Design the cheek of a wheelchair's drive arm. Two lie either side of an 18 mm core and swing a drive wheel. Datum: the arm's pivot; y rearward, z up, mm.

- Pivot hub: 62 across, with a 94 flange between the cheeks; six M6 on a 78 circle.
- Gearmotor saddle: M8 at (-253, 71) and (-218, 71); its flange's top lies at z 53, under the cheek.
- Lift: 12 mm pin at (-250, 151), 5 kN, nearly level. A spacer below it takes an M8 at (-250, 101).
- Stiffening bar: centred at (-118, 41), falling 24° toward the pivot; M6 at ±64 along and ±10 across.
- Gas spring: M6 thread at (-195, 73). Sensor: M4 threads at (-231, 95) and (-231, 111).

The wheel brings 1.54 kN at (-270, -17), 96 mm outboard of the pair, so it twists the arm. Wet roads. Twelve a year.

Twist matters more than strength here: 1.54 kN at 96 mm is 148 N m about the arm's length. I choose S355 steel, three times as stiff as aluminium at the same thickness, and let the bolted bar tie the two cheeks together.

At 6 mm the lift's pin bears with 2,500 / (12 × 6) = 35 MPa, which is low. The horn round it has a 15 mm radius.

The outline follows the joints. It is 94 mm across at the hub, like the flange. A 105 mm hollow along the top takes out metal between hub and horn, and over the saddle the lower edge lies at z 53, just on its flange.

Laser cutting suits a flat piece with this many holes. Only the pin's hole is reamed, in a jig. S355 rusts on wet roads, so each cheek is then painted, with that hole and the threads masked. Spring and sensor holes are in every cheek, though not every one uses them, so a single drawing serves all four in a chair.

The part in build123d (millimetres):

```python
"""Drive arm plate. It lies flat, with the arm's pivot at the origin, x rearward and y up.

ARM_PIVOT, HORN and the other joints are given from the floor under the wheel's axle, and shifted to the pivot as the plate is drawn.
"""

import math
from build123d import *

Z = Vector(0, 0, 1)


def polar(radius, angle, centre=(0, 0)):
    return (centre[0] + radius * math.cos(math.radians(angle)), centre[1] + radius * math.sin(math.radians(angle)))


def ring_of(radius, count, start=0, centre=(0, 0)):
    return [polar(radius, start + 360 * k / count, centre) for k in range(count)]


def grid(xs, ys):
    return [(x, y) for x in xs for y in ys]


def less(a, b):
    return (a[0] - b[0], a[1] - b[1])


CLEAR = {3: 3.4, 4: 4.5, 5: 5.5, 6: 6.6, 8: 9, 10: 11}
LEAD_IN = 0.5
PIN = 12  # ISO 7379 shoulder screws are the pins of levers and actuators
FORK_PLATE = 6
TYRE_R = 178
ARM_PIVOT = (270, 195)
HORN = (20, 346)
ARM_SPRING = (75, 268)
ARM_HUB_D = 62
ARM_COLLAR_D = 94
HUB_SCREWS = ring_of(39, 6, 0)
GEARBOX_TOP = 62
SADDLE_BASE = 8
SADDLE_Z = TYRE_R + GEARBOX_TOP
SADDLE_BOLTS, ARM_TIE = [(17, 266), (52, 266)], (20, 296)
ARM_WEB = Pos(152, 236) * Rot(0, 0, -24)
WEB_HOLES = grid((-64, 64), (-10, 10))
WEB_SCREWS = [tuple((ARM_WEB * Pos(*p)).position)[:2] for p in WEB_HOLES]
SENSOR_SCREWS = [(39, 290), (39, 306)]


def wrapped(*circles):
    """A face whose outline runs anticlockwise round circles (x, y, radius): 0 is a corner, a negative radius a hollow."""
    normals, cuts = [], []
    for a, b in zip(circles, circles[1:] + circles[:1]):
        normals.append(math.degrees(math.atan2(b[1] - a[1], b[0] - a[0]) - math.acos((a[2] - b[2]) / math.dist(a[:2], b[:2]))))
    for k, (x, y, r) in enumerate(circles):
        turn = (normals[k] - normals[k - 1]) % 360 - (360 if r < 0 else 0)
        cuts.append([Vector(*polar(r, normals[k - 1] + turn * f, (x, y))) for f in ((0, 0.5, 1) if r else (0,))])
    return joined(cuts)


def joined(cuts):
    """Arcs of three points and single corners, joined by straight lines into a face that looks up."""
    edges = []
    for cut, following in zip(cuts, cuts[1:] + cuts[:1]):
        if len(cut) == 3:
            edges.append(Edge.make_three_point_arc(*cut))
        if (cut[-1] - following[0]).length > 1e-6:
            edges.append(Edge.make_line(cut[-1], following[0]))
    face = Face(Wire(edges))
    return face if face.normal_at().Z > 0 else -face


def pad(face, start, end, plane=Plane.XY, mode=Mode.ADD):
    """Extrudes a face between two heights over a plane."""
    extrude(plane.offset(start) * face, end - start, dir=plane.z_dir, mode=mode)


def holes(d, *points):
    """Through holes along z."""
    with Locations(*points):
        Hole(d / 2)


def boss(d, length, way, *starts, mode=Mode.ADD):
    with Locations(*[Plane(Vector(p), z_dir=way).location for p in starts]):
        Cylinder(d / 2, length, align=(Align.CENTER, Align.CENTER, Align.MIN), mode=mode)


def bores(d, depth, way, *starts):
    boss(d, depth, way, *starts, mode=Mode.SUBTRACT)


def funnels(mouth, d, way, *starts):
    with Locations(*[Plane(Vector(p), z_dir=way).location for p in starts]):
        Cone(mouth / 2, d / 2, (mouth - d) / 2, align=(Align.CENTER, Align.CENTER, Align.MIN), mode=Mode.SUBTRACT)


def reamed(d, length, *starts, way=Z):
    """H7 holes right through, with a lead-in at both mouths."""
    bores(d, length, way, *starts)
    funnels(d + 2 * LEAD_IN, d, way, *starts)
    funnels(d + 2 * LEAD_IN, d, -way, *[Vector(p) + way * length for p in starts])


with BuildPart() as plate:
    sole = SADDLE_Z + SADDLE_BASE
    outline = wrapped((*ARM_PIVOT, ARM_COLLAR_D / 2), (215, 348, -105), (80, 305, 20), (*HORN, 15), (10, sole + 8, 8), (66, sole - 30, -30))
    pad(Pos(-ARM_PIVOT[0], -ARM_PIVOT[1]) * outline, 0, FORK_PLATE)
    holes(ARM_HUB_D + 0.4, (0, 0))
    holes(CLEAR[6], *HUB_SCREWS, *[less(p, ARM_PIVOT) for p in WEB_SCREWS])
    holes(CLEAR[8], *[less(p, ARM_PIVOT) for p in (*SADDLE_BOLTS, ARM_TIE)])
    reamed(PIN, FORK_PLATE, less(HORN, ARM_PIVOT))
    holes(6, less(ARM_SPRING, ARM_PIVOT))
    holes(4, *[less(p, ARM_PIVOT) for p in SENSOR_SCREWS])

result = plate.part
```
